- Front of a wall-mounted switch and fuse enclosure. Fuse indicators must be readable through it, and it carries the operating handle.
- Datum: the box's rim plane, at its centre.
- Seal: a foam bead 5 x 5 mm sits in this part. A tongue 3 x 3 mm on the rim must squeeze it 1.5 mm. Both follow a 346 x 706 mm rectangle that bends inside each screw axis at 11.2 mm radius.
- Six screws at x ±168, y 0 and ±348. Heads seat 29 mm out; below come a collar 14.2 x 6.5 mm, a neck 11.4 x 29.5 mm and a round thread 14 x 2. They must stay with the cover when it is off.
- Handle bezel at y -180, seated 70 mm out: spigot 29.6 mm, four 4.2 mm screws at 58 x 58 mm, clamped from inside by a 74 mm square plate.
- Barriers inside reach 24 mm out.
- Two hands put 50 N m on the bezel.
- Hosed down, IP56.
- Yearly need: 2,000.

The indicators must be seen, so the cover is clear polycarbonate, injection moulded and fed in the middle of its face. Walls are 3.2 mm with 1° draft.

- **Face, 4 mm:** the bezel's screws lie 41 mm from the handle's axis. If they alone take the torque, each carries 50 / (4 x 0.041) = 305 N, which is 305 / (4.2 x 4) = 18 MPa on the hole's edge.
- **Bezel hole, 30 mm:** it leaves the spigot 0.2 mm a side.
- **Groove, 5 x 6.5 mm:** the 5 mm bead's face lies 1.5 mm inside it, so the 3 mm tongue squeezes it 1.5 mm, or 30%.
- **Screw tubes:** they stand on a 10 mm high flange outside the groove, so their bores never open into the sealed room.
- **Captive screws:** each tube has a 3 mm lip with the 14 x 2 thread. The screw is driven through once; then its 11.4 mm neck turns freely in the lip, and its own thread cannot slip back out.

The part in CadQuery (millimetres):

```python
"""Cover."""

from math import hypot, radians, sqrt, tan
import cadquery as cq

DRAFT = 1
BORE_DRAFT = 0.5
ROOT_R = 1
PLAY = 0.2  # a side, round what sits or runs in a moulding
SEAT_PLAY = 0.3  # a side, round what is screwed down in a moulding
SIDES = (-1, 1)
M4_CLEAR = 4.5
WIDTH = 360
HEIGHT = 720
DEPTH = 201
RIM_Z = 131
COLUMN_INSET = 12
COLUMNS = [(sx * (WIDTH / 2 - COLUMN_INSET), k * (HEIGHT / 2 - COLUMN_INSET)) for sx in SIDES for k in (-1, 0, 1)]
SEAL_INSET, SEAL_R, SEAL_BLEND = 7, 11.2, 6.5
COVER_H = DEPTH - RIM_Z
COVER_FACE_T, COVER_WALL, COVER_EDGE_R = 4, 3, 3  # thicknesses
COVER_INSET, COVER_FLANGE_H = 1.5, 10
GROOVE_W = 5
GROOVE_H = 6.5
GROOVE_R = 0.8
INNER_LIP = 1.7
TUBE_D, TUBE_H, TUBE_BORE, LIP_Z, LIP_H = 18.5, 29, 14.6, 22, 3
GATE_MARK_D = 12
GATE_LAND_D = 6
MARK_DEPTH = 0.3
SCREW_D = 14
COLLAR_D = 14.2
PLATE_Y = 180
BEZEL_SCREW_PITCH = 58
BEZEL_SCREWS = [(sx * BEZEL_SCREW_PITCH / 2, sy * BEZEL_SCREW_PITCH / 2) for sx in SIDES for sy in SIDES]
BEARING_SPIGOT_D = 29.6


def seal_line(out, z, blend=SEAL_BLEND):
    """The line of the seal at the height z, moved outward by out. It passes inside each column."""
    x, y = WIDTH / 2 - COLUMN_INSET, HEIGHT / 2 - COLUMN_INSET
    radius, corner = SEAL_R - out, blend + out
    # Where the blends meet the straight sides and the arcs, measured from the column
    g = COLUMN_INSET - SEAL_INSET + out
    t = sqrt((radius + corner) ** 2 - (g - corner) ** 2)
    share = radius / hypot(t, g - corner)
    c, d = share * (g - corner), share * t
    right = [
        [(x - t, -y - g), (x - d, -y - c), (x + c, -y + d), (x + g, -y + t)],
        [(x + g, -t), (x + c, -d), (x + c, d), (x + g, t)],
        [(x + g, y - t), (x + c, y - d), (x - d, y + c), (x - t, y + g)],
    ]
    bends = right + [[(-px, -py) for px, py in bend] for bend in right]
    line = cq.Workplane("XY", origin=(0, 0, z)).moveTo(*bends[-1][-1])
    for start, *ends in bends:
        line = line.lineTo(*start)
        for end in ends:
            line = line.tangentArcPoint(end, relative=False)
    return line.close().val()


def seal_pad(out, z0, z1, taper, blend=SEAL_BLEND):
    """Fills the line of the seal from z0 to z1; it narrows toward z1, with a negative taper it widens."""
    shift = (z1 - z0) * tan(radians(taper))
    wires = [seal_line(out, z0, blend), seal_line(out - shift, z1, blend)]
    return cq.Workplane(obj=cq.Solid.makeLoft(wires, True))


def columns(d, z0, z1, taper=0):
    """A round pad at each column, from z0 to z1."""
    return cq.Workplane("XY", origin=(0, 0, z0)).pushPoints(COLUMNS).circle(d / 2).extrude(z1 - z0, taper=taper)


inner, roof = -GROOVE_W / 2 - INNER_LIP, COVER_H - COVER_FACE_T

groove = (
    seal_pad(GROOVE_W / 2, 0, GROOVE_H, BORE_DRAFT, ROOT_R - GROOVE_W / 2)
    .cut(seal_pad(-GROOVE_W / 2, 0, GROOVE_H, -BORE_DRAFT))
    .faces(">Z").edges().fillet(GROOVE_R)
)

flange = (
    cq.Workplane("XY")
    .sketch()
    .rect(WIDTH - 2 * COVER_INSET, HEIGHT - 2 * COVER_INSET)
    .vertices()
    .fillet(COLUMN_INSET - COVER_INSET)
    .finalize()
    .extrude(COVER_FLANGE_H, taper=DRAFT)
)
dome = seal_pad(inner + COVER_WALL, COVER_FLANGE_H, COVER_H, DRAFT).faces(">Z").edges().fillet(COVER_EDGE_R)
cover = flange.union(dome).union(columns(TUBE_D, COVER_FLANGE_H, TUBE_H, DRAFT))

# The edges round what stands on the flange
flange_top = cover.faces("|Z").filter(lambda f: abs(f.Center().z - COVER_FLANGE_H) < 0.001).val()
roots = [edge for wire in flange_top.innerWires() for edge in wire.Edges()]
cover = cover.newObject(roots).fillet(ROOT_R)

cover = cover.cut(seal_pad(inner, 0, roof, DRAFT).faces(">Z").edges().fillet(ROOT_R))
cover = cover.cut(groove)

# A thread in the lip of each tube keeps its screw captive
collars = columns(COLLAR_D + 2 * SEAT_PLAY, TUBE_H, LIP_Z, BORE_DRAFT).faces("<Z").edges().fillet(ROOT_R / 2)
cover = (
    cover.cut(collars)
    .cut(columns(TUBE_BORE, 0, LIP_Z - LIP_H, BORE_DRAFT))
    .cut(columns(SCREW_D, LIP_Z - LIP_H, LIP_Z))
)

cover = (
    cover.copyWorkplane(cq.Workplane("XY", origin=(0, 0, COVER_H)))
    .circle(GATE_MARK_D / 2)
    .circle(GATE_LAND_D / 2)
    .cutBlind(-MARK_DEPTH)
    .pushPoints([(0, -PLATE_Y)])
    .circle(BEARING_SPIGOT_D / 2 + PLAY)
    .cutBlind(-COVER_FACE_T, taper=DRAFT)
    .pushPoints([(x, y - PLATE_Y) for x, y in BEZEL_SCREWS])
    .circle(M4_CLEAR / 2)
    .cutBlind(-COVER_FACE_T)
)

result = cover
```
